Job: join a link to the forked lever behind a robot's elbow, so that it can be put in from one side with the link already in the fork.

Zero is the fork's middle plane. Its two cheeks stand from 34 to 70 mm on either side, both bored 50 mm. Between them the link brings two tapered bearings, 40 mm bore, which fill -22 to +22 mm with their spacer; the inner rings have to be clamped. Seals for a 50 mm surface run from 22.5 to 29.5 mm on both sides. On the plus side a separate bush fills the cheek's bore: it offers a 40 mm hole from 22 to 38 mm, and an M12 screw passes through it to draw the two together. An M8 set screw in the minus cheek, at -52 mm, keeps the joint from turning.

The link's force is 22 kN, with peaks of 55 kN. Yearly need: 200.

Because it enters from the minus side, the pin can be thick only as far as the first bearing. It is 49.98 mm across from -72 to -22 mm, where it fills the cheek and carries the seal. Then it steps down to a 39.97 mm journal. The step is the shoulder that the inner rings are clamped against.

The journal runs on to 36 mm, so 14 mm of it enter the bush and 2 mm stay free at the bottom; the screw's pull therefore reaches the rings. An M12 thread, 24 mm deep, lies in that end.

I check bending as a beam between the cheeks' middles: 27.5 kN x (52 - 12.5) mm = 1,086 N m at the peak, over 6,283 mm³, is 173 MPa. That suits 42CrMo4. The pin bends at the step too: 27.5 kN x (52 - 22) mm = 825 N m, or 131 MPa before the notch is counted. A sharp inner corner could start a crack there, so it has a radius of 0.8 mm, which stays clear of the bearing's own 1 mm corner. With a notch factor of up to 2.7 for that radius, the peak is about 350 MPa; 42CrMo4, bought quenched and tempered, yields at 650 MPa. The wheel that grinds the journal is dressed to the same radius. Both diameters are turned in one chucking and then ground, the thick one by plunging where the seal runs, so that no spiral marks lead grease past the lip. Last, the pin is blackened.

CAD program (CadQuery, mm):

```python
"""Upper pin."""

from math import radians, tan
import cadquery as cq

SLIP = 0.03
LINK_BEARING, PIN_D = (40, 68, 19), 50  # 32008 X
LINK_SHIM = 6
FORK_OUT = 70

PIN_IN = LINK_SHIM / 2 + LINK_BEARING[2]  # the link's bearings end this far from its middle
JOURNAL_D = LINK_BEARING[0] - SLIP
PIN_ROOT = 0.8  # radius in the step's inner corner; the bearing's own corner is 1
START, END = -FORK_OUT - 2, PIN_IN + 14
LEAD = 1
TAP_D, TAP_DEPTH, TAP_PITCH, TAP_CORE = 12, 24, 1.75, 10.3

journal = (
    cq.Workplane("XY", origin=(0, 0, -PIN_IN))
    .circle(JOURNAL_D / 2)
    .extrude(END + PIN_IN)
    .faces(">Z")
    .edges()
    .chamfer(LEAD)
)

pin = (
    cq.Workplane("XY", origin=(0, 0, START))
    .circle((PIN_D - 0.02) / 2)
    .extrude(-PIN_IN - START)
    .edges("%CIRCLE")
    .chamfer(LEAD)
    .union(journal)
)

# The step's inner corner
reach = JOURNAL_D / 2 + 0.5
pin = pin.edges(
    cq.selectors.BoxSelector(
        (-reach, -reach, -PIN_IN - 0.5), (reach, reach, -PIN_IN + 0.5), boundingbox=True
    )
).fillet(PIN_ROOT)

# Threads are drawn plain, at the major diameter; blind holes end in the drill's point.
drilled = TAP_DEPTH + 2.5 * TAP_PITCH
point = drilled + TAP_CORE / 2 / tan(radians(59))
end_tap = (
    cq.Workplane("XZ", origin=(0, 0, END))
    .polyline([
        (0, 1),
        (TAP_D / 2, 1),
        (TAP_D / 2, -TAP_DEPTH),
        (TAP_CORE / 2, -TAP_DEPTH),
        (TAP_CORE / 2, -drilled),
        (0, -point),
    ])
    .close()
    .revolve(360, (0, 0), (0, 1))
)

result = pin.cut(end_tap)
```
